- Job: cover the top of an oil-mist lubricator's housing, while the sight dome and the refill button stay in reach. The dome and the button's guide are already fitted when the lid goes on.
- Datum: dome axis, level with the tops of the housing's side plates; x along the pipe, z up.
- Side plates: x = ±20.5 to ±26, y up to ±24. Inside each runs a catch rib with its edge at x = ±19.8, reaching y = ±12, underside at z = −6.9.
- Front and rear covers end level with the plates; their top edges span y = ±26 to ±27.8.
- Sight dome: Ø15.6, at the datum.
- Refill guide: Ø9.2, at x = −14; its Ø12.2 flange ends at z = −0.2.
- No air pressure, only a hand leaning on it. Coolant and solvent splashes, 0 to 45 °C.
- 20,000 a year, fitted without tools.

A lid that only keeps dirt out and takes a hand's weight can be a light ABS moulding, with solvents still to be tested on it. It is 3 mm high, with the underside sunk 1 mm, which leaves a 2 mm roof and a rim that sits on the side plates and the covers' edges.

Four hooks snap under the ribs with an overlap of about 0.48 mm. They are 1.1 mm thick and free over 7 mm: 1.5 × 1.1 × 0.48 / 7² = 1.6 % strain, which ABS stands for a few fittings.

A lip at the front and one at the rear reach 2 mm down behind the covers, 0.1 mm from their inner edges. They centre the lid and keep the covers' tops from being pushed in.

The dome's hole is Ø16.4 and the guide's Ø9.8, so the lid drops over both with at least 0.3 mm all round. Between these holes only 14 − 8.2 − 4.9 = 0.9 mm of plastic would remain, a sliver that fills badly and breaks. A 5 mm wide slot removes it and joins the two.

The model, in build123d:

```python
"""Lubricator lid."""

import math
from build123d import *

PITCH = 52
FACE_X, HALF_H = PITCH / 2, 31.5
DRAFT = 0.7
HOOK_W = 3.4
RIB_X, RIB_Z = 19.8, 24.6  # where the lids catch
COVER_W = 45.5
LID_T, LID_D, LID_HOOK_Y = 3, 55.6, 10.2
DOME_D = 15.6
REFILL_X = -14
GUIDE_D = 9
CUT = Mode.SUBTRACT


def rounded(outline):
    """A face from corners (u, v), or (u, v, corner radius)."""
    with BuildSketch() as section:
        Polygon(*[p[:2] for p in outline], align=None)
        for p in outline:
            if len(p) == 3:
                fillet(section.vertices().sort_by_distance(p[:2])[0], p[2])
    return section.sketch


def revolved(*outline):
    """A body of revolution about z from corners (r, z)."""
    with BuildPart() as body:
        with BuildSketch(Plane.XZ):
            add(rounded(outline))
        revolve()
    return body.part


def pin(d, z0, z1, x=0, y=0, draft=0):
    """An upright round pin from z0 to z1, thinner toward z1 by its draft."""
    r = d / 2
    return Pos(x, y) * revolved((0, z0), (r, z0), (r - abs(z1 - z0) * math.tan(math.radians(draft)), z1), (0, z1))


def block(xs, ys, zs):
    return Solid.make_box(*[max(s) - min(s) for s in (xs, ys, zs)], Plane((min(xs), min(ys), min(zs))))


def prism(plane, outline, start, end, draft=0):
    """A polygon on the plane, extruded from start to end along the plane's normal."""
    with BuildPart() as body:
        with BuildSketch(plane.offset(start)):
            add(rounded(outline))
        extrude(amount=abs(end - start), dir=plane.z_dir * math.copysign(1, end - start), taper=draft)
    return body.part


def oblong(us, vs):
    return [(us[0], vs[0]), (us[1], vs[0]), (us[1], vs[1]), (us[0], vs[1])]


def make_filter_lid(*openings):
    x, z = RIB_X - 0.2, RIB_Z - 0.1 - HALF_H
    hook = [(x - 2, 1), (x, 1), (x, z), (x + 0.7, z), (x + 0.7, z - 0.2), (x - 0.1, z - 1.4), (x - 2, z - 1.4)]
    with BuildPart() as lid:
        with BuildSketch():
            Rectangle(COVER_W, LID_D)
        extrude(amount=LID_T, taper=1.5)
        Box(2 * x, LID_D - 4, 2, mode=CUT)
        with PolarLocations(0, 2):
            add(prism(Plane.XY, oblong((-12, 12), (LID_D / 2 - 3.4, LID_D / 2 - 1.9)), 1, -2, 2))  # locates it between the face covers
            for y in (LID_HOOK_Y, -LID_HOOK_Y):
                add(prism(Plane.XZ, hook, -FACE_X, FACE_X) & prism(Plane.XY, oblong((x - 1.1, x + 2), (y - HOOK_W / 2, y + HOOK_W / 2)), 1, -10, DRAFT))
        for opening in openings:
            add(opening, mode=CUT)
    return lid.part


result = make_filter_lid(pin(DOME_D + 0.8, 1, LID_T), pin(GUIDE_D + 0.8, 1, LID_T, x=REFILL_X), block((REFILL_X, 0), (-2.5, 2.5), (1, LID_T)))
```
